A toy robot holds a lit space gun, made in two halves that meet on the barrel's middle plane. This is the half toward the body.

- Datum: barrel axis and a breech plane, 2.6 ahead of the rear end of the screw's lug; sizes in mm.
- Other half: a 2.5 hole at 7.8 from the breech, 2.6 above the axis, and a pilot for a 1.7 × 5 tapping screw at 0.8 and 3 above.
- Bulb: 4.2 across, from 25 to 38 along the axis, with two 1 mm wires that leave through the grip.
- Lens: 19 across, rim 1.2 thick, near the muzzle.
- Fist: a slot 7.2 long and 5.4 wide, centred at 13, in a wall 1.6 thick. Its outer face lies 12.2 below the axis and drops 0.24 per mm toward the muzzle. The fist is hollow behind it.
- Load: the whole gun may be pulled by its muzzle with 90 N.
- It should look like metal; 100,000 a year.

Lens and bulb set the shape: a muzzle 21.2 across for the 19 lens, a slimmer barrel behind it, 10 across, and a length of 41.4 from the breech plane, or 44 with the screw's lug. The half is an ABS moulding with walls of about 1.6 and a gold finish. A groove in the muzzle traps the lens rim, and a 4.3 bore locates the bulb.

A 2.4 peg and the screw at the breech align the halves while the seam is cemented. The screw's head sits in a well, 1.5 above the seam.

The grip has a neck 10 long and 9 wide over both halves, with a shoulder outside the fist's wall and a longer foot inside, so the closed fist locks it. A channel 4.4 × 1.4 in this half passes the wires.

The load sets the size of that hollow neck. One that fits the brief's slot, 7 × 5.2 over both halves, would hold 90 N along the barrel, at about 32 MPa. Across the muzzle the pull makes 90 × 28.4 / 36.8 = 69 MPa and would break it. That is for a pull up or down, against about 40 MPa for ABS; a pull sideways twists the neck, with 90 × 28.4 / (0.225 × 7 × 5.2²) = 60 MPa of shear even if it were solid.

At 10 × 9 the neck sees 90 × 28.4 / 146 = 18 MPa up or down. Sideways, the twist makes 90 × 28.4 / (0.214 × 10 × 9²) = 15 MPa of shear and the bending 90 × 13 / 133 = 9 MPa, which together count as about 27. A pull away from the fist also hangs 90 × 33.4 / 10.8 = 278 N on the front lip of the foot. The foot is therefore about 2.5 thick, and its lip sees 278 × 0.8 / 9.2 = 24 MPa. The price is plastic up to 4.5 thick in the grip, which cools slowly and may sink at the shoulder.

This grip doesn't fit the fist's slot of 7.2 × 5.4. The fist's designer is asked for a slot 10.2 × 9.2, and for a hollow that takes the foot, which is 9 wide and 13.2 long and reaches 18 below the axis. The fist's half toward the body is 3.4 deep inside, and must become at least 4.6.

The load sets the barrel too. At 8.6 across it would have little to spare where it leaves the box: a pull across the muzzle makes 90 × 21.9 / 52.7 = 37 MPa there, in a sharp corner. At 10 across, with the same 1.6 wall, that comes down to 90 × 21.9 / 77.2 = 26 MPa. The other half must get the same barrel, neck and foot, for these sums count on both.

CAD program (build123d, mm):

```python
"""Gun inner half. x is the height over the barrel's axis, y the length from the breech plane, z the distance from the seam toward the body."""

import math
from build123d import *

WALL = 1.6
DRAFT = 1.0
LEAST_DRAFT = 0.6  # ribs, pins and bores
SHUT_OFF = 3  # the lean of an opening's edge, where the halves of a mould shut on each other
PEG_D, PEG_HOLE_D = 2.4, 2.5  # cemented pegs
LEAD_IN = 0.3  # on pegs, spigots, shafts and bores
BULB_D = 4.2
GUN_BOX, GUN_BOX_HALF = [(-9, 4, 0.6), (6.6, 4, 0.6), (6, 19.5, 0.6), (-9, 19.5, 0.6)], 5.6
BARREL_D, BARREL_RIB_D, BARREL_RIBS, BARREL_PITCH, BARREL_START = 10, 11.8, 4, 2.8, 21.2
GUN_KNOB_AT, GUN_RIBS, GUN_RIB_PITCH = (0.6, 9.6), 3, 1.9  # on the side plates
MUZZLE_D, BELL_START, RIM_START, GUN_LENGTH = 21.2, 31.8, 37, 41.4
GUN_SCREW_AT, GUN_LUG_D, GUN_LUG_HALF, GUN_SCREW_SEAT, GUN_SCREW = (3, 0.8), 6.8, 3.6, 1.5, (1.7, 5)
MUZZLE_LENS_D, GUN_PEG_AT = 19, (2.6, 7.8)
GRIP_AT, GRIP_WIDTH, GRIP_HALF, GRIP_FOOT, GRIP_SEAT, GRIP_SLOPE = 13, 10, 4.5, -18, -12.2, 0.24
WIRE_WAY = (4.4, 1.4)  # the wires' channel in the grip: its length along the barrel, and its depth in each half


def outline(corners, inset=0):
    """A sketch through the corners, with its sides moved in by inset."""
    spots = [Vector(*c[:2]) for c in corners]
    radii = [c[2] if len(c) > 2 else 0 for c in corners]
    if sum(a.cross(b).Z for a, b in zip(spots, spots[1:] + spots[:1])) < 0:
        spots, radii = spots[::-1], radii[::-1]
    moved = []
    for before, spot, after, r in zip(spots[-1:] + spots[:-1], spots, spots[1:] + spots[:1], radii):
        a, b = (Vector(-way.Y, way.X).normalized() for way in (spot - before, after - spot))
        moved.append((spot + (a + b) * (inset / (1 + a.dot(b))), r - math.copysign(1, a.cross(b).Z) * inset if r else 0))
    with BuildSketch() as sketch:
        Polygon(*[spot for spot, _ in moved], align=None)
        for spot, r in moved:
            if r > 0.25:
                fillet(sketch.vertices().sort_by_distance(spot)[0], r)
    return sketch.sketch


def oblong(u0, u1, v0, v1, r=0):
    return [(u0, v0, r), (u1, v0, r), (u1, v1, r), (u0, v1, r)]


def prism(plane, profile, height, inset=0, edge=0, taper=DRAFT):
    """A drafted extrusion from the plane, with its top edge rounded."""
    with BuildPart() as part:
        extrude(outline(profile, inset) if isinstance(profile, list) else profile, height)
        if taper:
            draft(part.faces().filter_by(lambda f: abs(f.normal_at().Z) < 0.1), Plane.XY, taper)
        if edge:
            fillet(part.faces().sort_by(Axis.Z)[-1].edges(), edge)
    return plane * part.part


def turned(plane, corners, inset=0, arc=360):
    """A revolve of the corners (radius, height) about the plane's normal."""
    with BuildPart() as part:
        revolve(Plane.XZ * outline(corners, inset), Axis.Z, arc)
    return plane * part.part


def pin(plane, at, d, height, edge=0, taper=LEAST_DRAFT):
    """A round boss, peg or core pin that stands on the plane."""
    top = d / 2 - height * math.tan(math.radians(taper))
    return turned(plane.shift_origin(plane.from_local_coords(at)), [(0, 0), (d / 2, 0), (top, height, edge), (0, height)])


def level(z, up=1):
    """The plane at height z, looking up or (up -1, v = -y) down."""
    return Plane((0, 0, z), x_dir=(1, 0, 0), z_dir=(0, 0, up))


def cut(*solids):
    add(list(solids), mode=Mode.SUBTRACT)


def pilot_d(screw):
    return round(0.8 * screw[0], 1)


BARREL_AXIS = Plane((0, 0, 0), x_dir=(-1, 0, 0), z_dir=(0, 1, 0))


def gun_room():
    bore, bulb, lens, r = BARREL_D / 2 - WALL, BULB_D / 2 + 0.05, MUZZLE_LENS_D / 2 + 0.05, MUZZLE_D / 2 - WALL - 0.3
    with BuildPart() as part:
        add(prism(Plane.XY, GUN_BOX, GUN_BOX_HALF - WALL, WALL))
        add(turned(BARREL_AXIS, [(0, 16), (bore, 16.5), (bore, BELL_START - 4), (bulb, BELL_START - 3.4), (bulb, BELL_START + 1.4), (6.4, BELL_START + 3.3, 4), (r, RIM_START),
                                 (r, GUN_LENGTH - 2.9), (lens, GUN_LENGTH - 2.75), (lens, GUN_LENGTH - 1.45), (r, GUN_LENGTH - 1.3), (r, GUN_LENGTH + 2), (0, GUN_LENGTH + 2)], arc=180))
        add(prism(Plane.XY, oblong(-MUZZLE_D, MUZZLE_D, 0, GUN_LENGTH + 1), MUZZLE_D, taper=SHUT_OFF), mode=Mode.INTERSECT)  # it ends aslant, outside the muzzle
        add(prism(Plane.XY, oblong(-19, -5, GRIP_AT - WIRE_WAY[0] / 2, GRIP_AT + WIRE_WAY[0] / 2), WIRE_WAY[1], taper=0))  # way for the wires
    return part.part


def gun_pilot():
    return pin(Plane.XY, GUN_SCREW_AT, pilot_d(GUN_SCREW) + 0.03, GUN_LUG_HALF, taper=0.5)


takes_head = True

r, rib, muzzle = BARREL_D / 2, BARREL_RIB_D / 2, MUZZLE_D / 2
ribs = [p for k in range(BARREL_RIBS) for at in [BARREL_START + k * BARREL_PITCH] for p in ((r, at - 0.95), (rib, at - 0.7, 0.5), (rib, at + 0.7, 0.5), (r, at + 0.95))]
low, high = GRIP_AT - GRIP_WIDTH / 2, GRIP_AT + GRIP_WIDTH / 2
with BuildPart() as part:
    add(prism(Plane.XY, GUN_BOX, GUN_BOX_HALF, edge=0.4))
    add(prism(level(GUN_BOX_HALF - 1), oblong(GUN_BOX[0][0] + 0.3, 3.2, 4.6, 18.8, 0.5), 2.1, taper=3))  # side plate
    for k in range(GUN_RIBS):
        add(prism(level(GUN_BOX_HALF + 1.1), oblong(-7.6 + GUN_RIB_PITCH * k, -6.6 + GUN_RIB_PITCH * k, 5.6, 17.8), 0.5, taper=15))
    add(pin(level(GUN_BOX_HALF + 1.1), GUN_KNOB_AT, 3.6, 2.2, edge=0.5, taper=2))  # knob
    add(pin(Plane.XY, GUN_SCREW_AT, GUN_LUG_D, GUN_LUG_HALF, edge=0.4, taper=DRAFT))
    add(prism(Plane.XY, oblong(GUN_SCREW_AT[0] - 2.6, GUN_SCREW_AT[0] + 2.6, GUN_SCREW_AT[1], 5), GUN_LUG_HALF - 0.6))
    add(turned(BARREL_AXIS, [(0, 18), (r, 18), *ribs, (r, BELL_START - 0.6), (7.6, BELL_START + 1.2, 5), (muzzle - 0.7, RIM_START - 0.2), (muzzle, RIM_START),
                             (muzzle, GUN_LENGTH - 0.2, 0.4), (0, GUN_LENGTH + 0.9)], arc=180))
    grip = [(0, high + 2.5), (0, high), (-WALL - 0.15, high), (-WALL - 0.15, high + 1.6)]  # a foot that the fist closes on
    sides = [[(GRIP_SEAT + h - GRIP_SLOPE * way * (at - GRIP_AT), GRIP_AT + way * (at - GRIP_AT)) for h, at in grip] for way in (1, -1)]
    add(prism(Plane.XY, [(-8, high + 2.5), *sides[0], (GRIP_FOOT, high + 1.6), (GRIP_FOOT + 3.1, low - 1.6), *sides[1][::-1], (-8, low - 2.5)], GRIP_HALF, taper=0))
    cut(gun_room())
    add(pin(level(GUN_BOX_HALF - WALL, -1), (GUN_PEG_AT[0], -GUN_PEG_AT[1]), 4.6, GUN_BOX_HALF - WALL))
    if takes_head:
        add(pin(level(0, -1), (GUN_PEG_AT[0], -GUN_PEG_AT[1]), PEG_D, 2.5, LEAD_IN))
        cut(pin(Plane.XY, GUN_SCREW_AT, GUN_SCREW[0] + 0.2, 5, taper=0), pin(level(GUN_SCREW_SEAT), GUN_SCREW_AT, 2 * GUN_SCREW[0] + 0.3, 3, taper=0))
    else:
        cut(pin(Plane.XY, GUN_PEG_AT, PEG_HOLE_D, 3.5), gun_pilot())

result = part.part
```
